Inside the neck of a crane control, this clamp holds the jacket of a cable 10.5 to 15 mm thick, so that a tug never reaches the terminals; a separate steel wire takes the weight and the towing pull. Taking the cable's axis midway between two bosses as datum, the bosses stand 13 mm to either side, their faces 2.2 mm beyond the axis, with pilots 19 mm deep for ST3.5 x 22 tapping screws; a fixed jaw, a rib 2.4 mm thick with a 110° vee, bears on the far side of the cable, which leans 23° from square to the screws. The case is about 39 mm wide inside at this point, the temperature runs from −15 to +60 °C, and 20,000 are made a year.

The clamp must tighten on a thin cable as well as a thick one. I shape it as a saddle with two ears, and its vee opens at 60° along the leaning cable. A thicker cable rides higher in the vee, and the screws take up the difference.

On a 10.8 mm cable the jaw bites 0.5 mm into the jacket while the ears still stand 2 mm off the bosses. On a 10.5 mm cable more than 1 mm of that gap remains, so the screws always pull on the jacket.

Two grooves, 0.8 mm deep, leave three ribs across the saddle. They press into the jacket and resist sliding.

The ears are 4 mm thick. Even drawn right down to the bosses, a 22 mm screw would reach 18 mm into the 19 mm pilot and not bottom. Under the cable the saddle is 4.5 mm thick, and 3.7 mm at the grooves.

Glass-filled nylon is stiff enough to keep the screws' grip, and moulding forms ribs, vee and holes at once.

The model, in CadQuery:

```python
"""Cable clamp.

Drawn where it sits in the case, then moved: the origin ends midway between the screw holes, on the ears' faces,
0.17 mm from the cable's axis towards the bosses. z points to the bosses, and x out of the neck.
"""

import math
import cadquery as cq

DRAFT = 0.6
LENGTH = 277
SEAM = 31.5
LEAN = 23
ENTRY = cq.Location((LENGTH, 0, SEAM), (0, 90 - LEAN, 0)) * cq.Location((-22.5, 0, 0))
CABLE_D = 10.8  # 8 x 1.5 mm2; the clamp takes 10.5 to 15 mm
CLAMP_IN = 24
CLAMP_AT = cq.Vector(*(ENTRY * cq.Location((0, 0, -CLAMP_IN))).toTuple()[0])
CLAMP_Y = 13
CLAMP_Z = 43
CLAMP_T = 4
CLAMP_W = 8
JAW_R = CABLE_D / 2 - 0.5
DEPTH = CLAMP_Z - 20
TOP = cq.Plane.named("YX", origin=(CLAMP_AT.x, 0, CLAMP_Z))  # looks down, with x along the clamp


def cable_seat(flare, r=JAW_R):
    """The vee jaw of the clamp, below the cable, that bites into the jacket."""
    c, s = math.cos(math.radians(flare)), math.sin(math.radians(flare))
    x, y = r * s, r * c
    return (
        cq.Workplane(cq.Plane(ENTRY))
        .moveTo(x, y)
        .lineTo(x - 20 * c, y + 20 * s)
        .lineTo(x - 20 * c, -y - 20 * s)
        .lineTo(x, -y)
        .threePointArc((r, 0), (x, y))
        .close()
        .extrude(-60)
    )


# they leave three ribs in the saddle
grooves = (
    cq.Workplane(TOP)
    .pushPoints([(0, -1.7), (0, 1.7)])
    .rect(2 * CLAMP_Y, 2)
    .extrude(DEPTH, taper=DRAFT)
    .intersect(cable_seat(30, JAW_R + 0.8))
)

plate = cq.Workplane(TOP).rect(4 * CLAMP_Y, 2 * CLAMP_W).extrude(CLAMP_T)
outside = cq.Workplane(TOP).slot2D(2 * CLAMP_Y + CLAMP_W, CLAMP_W).extrude(DEPTH, taper=DRAFT)
holes = (
    cq.Workplane(TOP)
    .pushPoints([(-CLAMP_Y, 0), (CLAMP_Y, 0)])
    .circle(1.9)
    .extrude(DEPTH, taper=-DRAFT)
)

p = (
    cq.Workplane(cq.Plane(ENTRY))
    .circle(JAW_R + CLAMP_T + 0.5)
    .extrude(60, both=True)
    .union(plate)
    .intersect(outside)
    .cut(holes)
    .cut(cable_seat(30))
    .cut(grooves)
)

result = p.translate((-CLAMP_AT.x, 0, -CLAMP_Z))
```
